- In a hammer drill's chuck, two rollers keep the bit from falling out. This part holds them down, and frees them when the user pulls the sleeve back.
- Positions are measured back from the tool's nose, at rest.
- Tool holder: 28 mm shaft, on which the part slides 12 mm rearward.
- Rollers: 7.8 mm thick, from 39.9 to 59.2, flush with the shaft when down. They rise up to 3.4 mm to free the bit. Their ends are rounded to 3.5 mm.
- Release sleeve: its tubular end, 35.4 mm inside and 39.6 mm outside, pushes rearward at 48. Its skirt leaves a room 60 mm across.
- Return spring: 37.5 mm inside, 42.1 mm outside, front end at 52; 42 N at rest, 57 N pulled back.
- Rear stop: a washer at 84.5.
- Greased, with some concrete dust, and shocks from the bit.
- Yearly need: 20,000.

The collar has to cover the rollers at rest and clear them completely after 12 mm. Its bore starts at 49, after a 1 mm chamfer, so it covers 10 mm of each roller. Pulled back, the chamfer starts at 60, behind the rollers' ends at 59.2, and they can rise.

The chamfer, at 45°, makes the way back safe. A square edge would meet a roller that hangs out the full 3.4 mm only 0.7 mm from the roller's axis, where the rounded end leans just 5°. The push also presses the roller's front end against the end of its slot. At a friction of 0.1 on both ends it takes about 11° to push the roller down, so the collar could stick there and leave the bit unlocked. The chamfer's rim meets the roller 1.7 mm from its axis, where the end leans 22°, and pushes it down.

The bore is 28.3 mm for an easy slide on the 28 mm shaft, and 23.5 mm long to limit tilting. The rear end lies at 72.5, so it meets the washer after exactly 12 mm.

A 45 mm flange takes the spring's end, and the 36.8 mm hub behind it centres the coils. A socket 2.5 mm deep in the front face receives the sleeve's end and keeps the two in line.

All steps face along the axis. At this volume I press the part from steel powder, sinter it and harden it to 50 HRC against the rollers' shocks.

The part in FreeCAD (millimetres):

```python
"""Lock collar."""

import FreeCAD as App
import Part
from FreeCAD import Vector

CHUCK_TRAVEL = 12
COLLAR_X = 48
COLLAR_FLANGE = 52
SEAT_X = 84.5
COLLAR_LEAD = 1  # chamfer that pushes risen rollers down on the way back
COLLAR = [(COLLAR_X - 2.5, 20), (COLLAR_X - 2.5, 22.5), (COLLAR_FLANGE, 22.5), (COLLAR_FLANGE, 18.4), (SEAT_X - CHUCK_TRAVEL, 18.4), (SEAT_X - CHUCK_TRAVEL, 14.15), (COLLAR_X + COLLAR_LEAD, 14.15), (COLLAR_X, 14.15 + COLLAR_LEAD), (COLLAR_X, 20)]

# A ring from its section, given as (station, radius)
section = Part.Face(Part.makePolygon([Vector(x, r, 0) for x, r in COLLAR + COLLAR[:1]]))
result = section.revolve(Vector(0, 0, 0), Vector(1, 0, 0), 360)
Part.show(result)
```
